- Seals a removable deck to the rim of a vehicle body, against dust and spray (IP54).
- Datum: centre of the body's opening, x lengthwise, y across. The opening is 754 x 334 mm, with a flat rim 20.5 mm wide round it.
- Metal stops hold deck and rim 3.5 mm apart.
- Six screws pass through, each in a metal stack 13 mm across, at x = -360, 0 and 360, y = ±175.
- Stop bars lie on the rim from y = ±178 outward, 40 mm long, at x = -220, -75, 65 and 210.
- The deck comes off at every battery change, so the seal must recover.
- 100 a year.

The gap is fixed at 3.5 mm, so the foam's thickness sets the squeeze. Closed-cell EPDM 5 mm thick is squeezed by 30%, which seals without much force on six screws and springs back when the deck is lifted.

The band is 10 mm wide and starts at the opening's edge. Its outer edge at y = 177 stays 1 mm clear of the stop bars.

The screws are the awkward places. A 13 mm hole at y = 175 reaches from 168.5 to 181.5 and would leave only 1.5 mm of the band. So each hole gets a 21 mm eye, with 4 mm of foam all round. The eyes overhang the opening by 2.5 mm, and foam with no rim under it isn't squeezed. So spray from outside meets 4 mm of seal, but water that creeps down a screw meets only 1.5 mm on its way in. That is the ring's weak spot: a rubber-faced washer against the top of the deck at each screw keeps this water out.

The ring is laser-cut in one piece, so it has no joints to leak and needs no die at 100 a year.

The model, in OpenSCAD:

```openscad
// Deck gasket.

$fn = 96;

DECK_L = 800;
DECK_W = 380;
DECK_SCREW_X = 360;
DECK_SCREW_Y = 175;
LOW_SCREWS = [[-DECK_SCREW_X, -DECK_SCREW_Y], [DECK_SCREW_X, -DECK_SCREW_Y], [-DECK_SCREW_X, DECK_SCREW_Y]];
TALL_SCREWS = [[0, -DECK_SCREW_Y], [DECK_SCREW_X, DECK_SCREW_Y], [0, DECK_SCREW_Y]];
DECK_FOAM = 5;
GASKET_W = 10;
SHELL_X = DECK_L / 2 - 2.5;
SHELL_Y = DECK_W / 2 - 2.5;
SHELL_FLANGE = 20.5;

length = 2 * (SHELL_X - SHELL_FLANGE);
width = 2 * (SHELL_Y - SHELL_FLANGE);

module rounded_rectangle(l, w, r) {
    offset(r = r)
        square([l - 2 * r, w - 2 * r], center = true);
}

module at_screws() {
    for (p = concat(LOW_SCREWS, TALL_SCREWS))
        translate(p)
            children();
}

linear_extrude(height = DECK_FOAM)
    difference() {
        union() {
            difference() {
                rounded_rectangle(length + 2 * GASKET_W, width + 2 * GASKET_W, 10);
                rounded_rectangle(length, width, 3);
            }
            at_screws() circle(d = 21);
        }
        at_screws() circle(d = 13);
    }
```
